The column regulator of a floor-standing voltage stabilizer weighs an estimated 125 kg. It stands on two parallel supports that run from front to rear, low in the cabinet. Design that support.

- Datum: the inner face of the front plinth. The rear plinth's inner face lies 694.5 mm behind it. Both are upright 2 mm steel sheet and belong to the welded frame.
- The regulator's feet are flat steel flanges, 90 mm above the ground. Each support meets two of their 11 mm holes, 328 and 456 mm from the datum.
- M10 bolts go in from above and must be tightened from there alone.
- The regulator is earthed through its feet and these bolts.
- The cabinet's floor sheet has its top 3.5 mm above the ground.
- The cabinet is also lifted by crane with the regulator in place.

Indoors, up to 40 °C, some dust. We need 600 a year.

Each support carries half the regulator, 125 × 9.81 / 2 = 613 N, over a span of 694.5 mm. I use S235 channel, 80 × 40 × 5, sawn to length, drilled, welded between the plinths and powder coated. At 600 a year it needs no tooling.

Even with the whole load at mid-span, the moment is 613 × 694.5 / 4 = 106 N m. The section through a bolt hole has about 14.5 cm³, so the stress is 7 N/mm².

The 80 mm height reaches from 10 to 90 mm above the ground. That clears the floor sheet by 6.5 mm and gives a tall end to weld to each plinth. The upper flange is the seat, and the open side lets a nut be welded under it.

Two 11 mm holes pass through the upper flange only. They lie 23 mm from the web's back, 18 mm from its inner face. An M10 nut needs 9.2 mm to its corners. The flange under the feet and the nuts' threads are masked from the powder, as the regulator's earth passes through bare metal there.

CAD program (CadQuery, mm):

```python
"""Regulator rail. Origin: mid-length, 50 mm above the ground; z is up and x points to the front.
The front plinth's inner face lies at x = 347.25."""

import cadquery as cq

BOTH = (-1, 1)
CLEAR = {3: 3.4, 4: 4.5, 5: 5.5, 6: 6.6, 8: 9, 10: 11, 12: 13.5}
DEPTH = 700
SKIN, FRAME = 1.5, 2  # sheet of doors and panels, and of the frame
BACK = DEPTH - SKIN
BASE_CHANNEL, BASE_GAUGE = (80, 40, 5), 23  # section of the base rails, holes from the web's back
LINER = 1  # pressboard between yoke and clamp
REG_GAUGE = 20
REG_STEPS = ((86, 40), (68, 68), (40, 86))  # packets of a limb: width, stack
REG_STACK = REG_STEPS[-1][1]
REG_WEB_Y = REG_STACK / 2 + LINER
REG_HOLE_Y = REG_WEB_Y + REG_GAUGE
REGULATOR_Y = 394


def rolled_channel(section, length):
    """Along x about the middle of its web's back, with the flanges toward +y."""
    height, flange, wall = section
    outer, inner = height / 2, height / 2 - wall
    return (
        cq.Workplane("YZ")
        .polyline([
            (0, -outer), (flange, -outer), (flange, -inner), (wall, -inner),
            (wall, inner), (flange, inner), (flange, outer), (0, outer),
        ])
        .close()
        .extrude(length / 2, both=True)
    )


def base_rail(bolt_y):
    height, _, wall = BASE_CHANNEL
    bolts = (
        cq.Workplane("XY", origin=(0, 0, height / 2))
        .pushPoints([(BACK / 2 - REGULATOR_Y + s * bolt_y, BASE_GAUGE) for s in BOTH])
        .circle(CLEAR[10] / 2)
        .extrude(-wall)
    )
    return rolled_channel(BASE_CHANNEL, BACK - 2 * FRAME).cut(bolts)


result = base_rail(REG_HOLE_Y)
```
